A mowing robot carries its battery on a flat deck, and this part locates the pack there. Sizes are from the pack's centre, x across the machine, y lengthwise.

- Pack: 16 cells of 1.98 kg in two rows, 409 (x) by 323 (y), 115 mm high, with live poles on top.
- Foam, 4 mm thick when fitted, lies between the pack and this part at the front and rear, centred about 40 mm above the floor.
- Two hold-down straps run along x over the rows. Their feet share M5 deck threads at x ±232, y ±80.5 with this part.
- End plates and strap legs stand at both x ends and need free access from the side.
- Other units begin at x 250.
- Slopes of 35 degrees and braking at 1 m/s² push the pack fore and aft.
- Ten a year, outdoors under a lid.

The pack needs a floor and two walls, but its ends must stay open for end plates and straps. That makes a plain channel: 2 mm 5052 sheet, laser-cut and folded twice, then anodised.

The walls stand 331 mm apart inside, which is 323 for the pack and 4 for each foam strip. They are 90 mm high, so they catch a tipping cell well above the foam and still end below the live poles. On the slope under braking, 31.7 kg pushes one wall with about 210 N. At 40 mm above the floor that bends the 409 mm of loaded wall to about 31 MPa, low for this sheet.

The channel is 494 mm long. It reaches 15 mm beyond the strap screws and stops 3 mm short of the neighbouring units. Four 6.6 mm holes let the strap screws hold the tray as well, so it needs no fasteners of its own.

The model, in CadQuery:

```python
"""Battery tray."""

import cadquery as cq

CELL = (50, 160, 115)
CELLS_IN_ROW = 8
TRAY_T = 2
STRAP_SCREW_X = 232
LINER_T = 1
PACK_FOAM = (18, 6, 4)

CELL_PITCH = CELL[0] + LINER_T
PACK = (CELLS_IN_ROW * CELL_PITCH + LINER_T, 2 * CELL[1] + 3 * LINER_T)  # over its insulating sheets; foam all round takes up the cells' tolerance and swelling

wall = PACK[1] / 2 + PACK_FOAM[2] + TRAY_T / 2
length = 2 * STRAP_SCREW_X + 30
height = 90
bend = 2  # inside radius

inside = (
    cq.Workplane("XY", origin=(0, 0, TRAY_T))
    .box(length, 2 * wall - TRAY_T, height - TRAY_T, centered=(True, True, False))
    .edges("|X and <Z")
    .fillet(bend)
)

tray = (
    cq.Workplane("XY")
    .box(length, 2 * wall + TRAY_T, height, centered=(True, True, False))
    .edges("|X and <Z")
    .fillet(bend + TRAY_T)
    .cut(inside)
    .faces("<Z")
    .workplane(origin=(0, 0, 0))
    .rarray(2 * STRAP_SCREW_X, CELL[1] + LINER_T, 2, 2)
    .hole(6.6)
)

result = tray
```
